This pulley drives a vacuum pump from a 1.5 kW, 1420 rpm motor. The pump's own pulley has a 260 mm pitch diameter and should turn at 475 to 510 rpm. Two A-section V-belts run side by side, 15 mm apart.

All positions are from the motor shaft's shoulder, outward. The shaft is 24 mm in diameter and 50 mm long, with an 8 x 7 mm key from 5 to 45 mm. The belts' middle plane is 40 mm out. Between 5 and 10 mm the shaft passes a guard plate with a 57 mm hole, and whatever turns there needs 2 mm of air. Further out, the guard leaves 63 mm of radius.

Quantity: 600 a year. It must come off with ordinary tools when its grooves are worn.

A pitch diameter of 90 mm gives 1420 x 90/260 = 492 rpm, in the middle of the range. At this size there is nothing to gain from spokes, so the pulley is turned from cast iron bar. Bore and grooves are cut in one chucking, which keeps the belts running true.

The rim is 95.5 mm across and 35 mm wide. The grooves have 34° flanks, because a belt's sides close up in so tight a bend.

The belts' plane lies near the shaft's end, so a hub reaches back to 1 mm from the shoulder and uses nearly all of the shaft's length. It is 52 mm in diameter and passes the guard's hole with 2.5 mm of air.

The keyway runs right through, for a plain broach. An M8 set screw in the hub presses on the key, 15 mm from the shoulder; loosened, it lets the pulley slide off.

The model, in CadQuery:

```python
"""Motor pulley. Its origin is in the belts' middle plane, 40 mm out from the shaft's shoulder; z runs back toward the motor."""

import math
import cadquery as cq

KEY_W = 8
KEY_ROOM = 3.3
MOTOR_PITCH_D = 90
BELT_PITCH_W = 11
BELT_OVER = 2.75
GROOVE_ANGLE = 34  # what the belt's flanks close to in the bend
GROOVE_UNDER, GROOVE_STEP, RIM_W = 8.7, 15, 35
PINION_HUB_D, PINION_HUB_END, PINION_SCREW = 52, 39, 25
MOTOR_D = 24


def vee(pitch_d, z, under, over, angle):
    """The section of an A belt or its groove, from under the pitch line to over it."""
    half = lambda h: BELT_PITCH_W / 2 + h * math.tan(math.radians(angle / 2))
    r = pitch_d / 2
    return [(r - under, z - half(-under)), (r + over, z - half(over)), (r + over, z + half(over)), (r - under, z + half(-under))]


r, hub, w, end = MOTOR_PITCH_D / 2 + BELT_OVER, PINION_HUB_D / 2, RIM_W / 2, PINION_HUB_END
bore = MOTOR_D / 2

pulley = (
    cq.Workplane("XZ")
    .moveTo(r - 0.5, -w)
    .lineTo(r, 0.5 - w)
    .lineTo(r, w - 0.5)
    .lineTo(r - 0.5, w)
    .lineTo(hub + 3, w)
    .tangentArcPoint((hub, w + 3), relative=False)
    .lineTo(hub, end - 1)
    .lineTo(hub - 1, end)
    .lineTo(bore + 0.5, end)
    .lineTo(bore, end - 0.5)
    .lineTo(bore, 0.5 - w)
    .lineTo(bore + 0.5, -w)
    .close()
    .revolve(360, (0, 0), (0, 1))
)

for side in (1, -1):
    section = vee(MOTOR_PITCH_D, side * GROOVE_STEP / 2, GROOVE_UNDER, BELT_OVER + 1, GROOVE_ANGLE)
    groove = cq.Workplane("XZ").polyline(section).close().revolve(360, (0, 0), (0, 1))
    pulley = pulley.cut(groove)

key_depth = bore + KEY_ROOM
keyway = cq.Workplane("XY").center(0, key_depth / 2).rect(KEY_W, key_depth).extrude(end, both=True)
screw = cq.Workplane("XZ").center(0, PINION_SCREW).circle(8 / 2).extrude(-(hub + 1))

result = pulley.cut(keyway).cut(screw)
```
